Two upright walls form the rear axle box of a patrol robot, and carry suspension and steering loads into its chassis. All distances are from the axle line and the ground. The wall hangs from a plate at 372 mm, and meets a bulkhead 183 mm toward the battery and a cross plate whose far face is 57 mm toward the tail. A servo's shelf joins it at 290 mm. A steering lever and its rod pass through it, sweep from 31 to 80 mm on the battery side, reach up to 280 mm, and are fitted from below. The lever's tail stops against the wall 35 mm on the tail side with 2.4 kN; suspension cheeks pull on it with 3.2 kN. Behind it the body's skin slopes from 161 mm tailward at 372 mm high to 74 mm at 238. Two charging leads must cross one of the two walls near the tail, 348 mm up. Yearly need: 200.

The plates that this wall joins are all welded to its faces or edges, so it can stay a flat laser-cut blank of 3 mm S235, powder coated with the chassis. It runs from 175 mm above the ground to the plate at 372.

The steering lever decides the large notch: 28 to 88 mm from the axle line and up to 286 mm. That leaves 3 mm beside the lever and 6 above it. The notch is open at the bottom because lever and rods come in from below, and its upper corners have 6 mm radii.

The tail edge ends 5 mm past the cross plate, which leaves a ledge for the fillet weld. Above that it slopes back to 154 mm, about 6 mm inside the body's skin, so the wall supports the plate far aft without touching the skin. An 18 mm hole, 89 mm toward the tail, takes a grommet for the charging leads. The other wall has the hole too, so that both are one blank.

The model, in FreeCAD:

```python
"""Rear wall."""

import FreeCAD as App
import Part
from FreeCAD import Vector

X = Vector(1, 0, 0)

WHEELBASE = 556
AXLE_Y = WHEELBASE / 2
PLATE_Z = 372
WELL_T = 2
WELL_Y = 93
WALL_T = 3
WALL_END = 335
WALL_Z = 175
SHELF_Z = 290
DOCK_WIRE = (367, 348)
WALL_HOLE = 18

end = [(432, PLATE_Z), (WALL_END + 5, 230), (WALL_END + 5, WALL_Z)]

inner, notch = AXLE_Y - WELL_Y - WELL_T, [(28, WALL_Z), (28, SHELF_Z - 4), (88, SHELF_Z - 4), (88, WALL_Z)]  # for the crank and the tie rod
points = [*notch, (inner, WALL_Z), (inner, PLATE_Z), *[(AXLE_Y - y, z) for y, z in end]]
outline = Part.makePolygon([Vector(0, y, z) for y, z in points + points[:1]])
wall = Part.Face(outline).extrude(X * WALL_T)

corners = [Vector(WALL_T / 2, y, z) for y, z in notch[1:3]]
wall = wall.makeFillet(6, [e for e in wall.Edges if any((e.CenterOfMass - c).Length < 1e-5 for c in corners)])

y, z = DOCK_WIRE
result = wall.cut(Part.makeCylinder(WALL_HOLE / 2, 12, Vector(-6, AXLE_Y - y, z), X))
Part.show(result)
```
